- Hinge for the rear end of a cylinder that helps to hold up a robot's arm.
- It stands out from one side of a casting; nothing supports its far end. Datum: the casting's machined face.
- Below the datum: a bore of 45, 60 deep, with an M16 thread in its floor.
- Above it: the cylinder's foot, 96 wide, with two bronze bushes for a 45 pin, each 40 long and 50 outside. The foot needs 0.5 of end play.
- The cylinder pulls 41 kN across the pin, at the foot's middle.
- It swings with every move, through 35° at most, in dust.
- 100 a year.

Because the pin is held at one end only, bending decides: 41 kN × 48 mm = 2.0 kN m at the casting's face. A 45 pin with a 17.5 hole has a section modulus of 8,740 mm³, so the stress is about 229 MPa.

The bushes press with 41,000 / (2 × 40 × 45) = 11 MPa. The swing is short and never stops, so the surface must be hard: 42CrMo4, turned, hardened to 52 HRC, ground and oiled.

The shank runs 96.5 out from the face, and gives the foot its 0.5 of play. A head of 64, 8 thick, overlaps the bushes and keeps the foot on. An M16 screw goes through the whole pin into the casting, so the pin comes out from the open side.

CAD program (OpenSCAD, mm):

```openscad
// Pivot pin.

$fn = 96;

clear_16 = 17.5;
balancer_wide = 96;

// Pivot pin
d = 45;
seat = 60;
head = 64;

broken = 0.5;  // outer corners and the ends of the bore

under_head = balancer_wide + 0.5;
top = balancer_wide + 8.5;

// A turned body along z; the section is (r, z).
rotate_extrude()
    polygon([
        // outside
        [d / 2 - broken, -seat],
        [d / 2, -seat + broken],
        [d / 2, under_head],
        [head / 2 - broken, under_head],
        [head / 2, under_head + broken],
        [head / 2, top - broken],
        [head / 2 - broken, top],
        // inside
        [clear_16 / 2 + broken, top],
        [clear_16 / 2, top - broken],
        [clear_16 / 2, -seat + broken],
        [clear_16 / 2 + broken, -seat],
    ]);
```
